- Closes the service opening in the back wall of a machine's plinth. A 320 W vacuum pump runs inside.
- Opening: 400 mm wide, 290 mm high, corner radius 20 mm. All positions are from its centre.
- The wall has six M6 threads: 0 and 212.5 mm to each side, 157.5 mm above and below.
- A fan with an 88 mm opening in the same wall draws air out of the plinth. The hatch must let in at least as much air as that opening passes, and keep fingers out.
- The fan's frame begins 239 mm to one side and 144 mm up.
- Press shop: oil mist, dust, knocks from trolleys.
- One fitter takes it off to reach the pump.
- 80 a year.

The hatch is a flat cover that also has to breathe. I cut it by laser from 3.04 mm steel sheet and powder-coat it; at about 3.4 kg one person lifts it off easily.

It measures 450 × 340 mm, so it laps the wall by 25 mm all round, and the six 6.6 mm holes lie in the middle of that lap. Its edge stops at 225 mm, 14 mm short of the fan's frame.

Air enters through 21 slots of 90 × 6 mm, in three columns of seven. Together they open about 112 cm², against 61 cm² at the fan, so the hatch does not throttle it. At 6 mm wide they keep a finger out. The webs between them are 16 and 20 mm, which keeps the sheet stiff. All slots lie well inside the wall's opening, so none is blanked off.

The part in build123d (millimetres):

```python
"""Plinth hatch."""

from build123d import *

T3 = 3.04
CLEAR = {3: 3.4, 4: 4.5, 5: 5.5, 6: 6.6, 8: 9, 10: 11, 12: 13.5, 16: 17.5}  # ISO 273 medium


def grid(xs, ys):
    return [(x, y) for x in xs for y in ys]


def about(centre, *offsets):
    """Both sides of a centre."""
    return sorted(centre + side * offset for offset in offsets for side in (-1, 1))


def row(count, pitch, centre=0.0):
    return [centre + (k - (count - 1) / 2) * pitch for k in range(count)]


HATCH_W = 400
HATCH_H = 290
HATCH_LAP = 25
HATCH_SCREWS = grid(row(3, HATCH_W / 2 + HATCH_LAP / 2), about(0, HATCH_H / 2 + HATCH_LAP / 2))
DOWN = (Align.CENTER, Align.CENTER, Align.MAX)


def level(z):
    return Pos(0, 0, z)


def on(face, points):
    return [face * Pos(*p) for p in points]


def holes(face, points, d, depth):
    with Locations(*on(face, points)):
        Cylinder(d / 2, depth, align=DOWN, mode=Mode.SUBTRACT)


with BuildPart() as part:
    with BuildSketch():
        RectangleRounded(HATCH_W + 2 * HATCH_LAP, HATCH_H + 2 * HATCH_LAP, 8)
        with GridLocations(110, 22, 3, 7):
            SlotOverall(90, 6, mode=Mode.SUBTRACT)
    extrude(amount=T3)
    holes(level(T3), HATCH_SCREWS, CLEAR[6], T3)

result = part.part
```
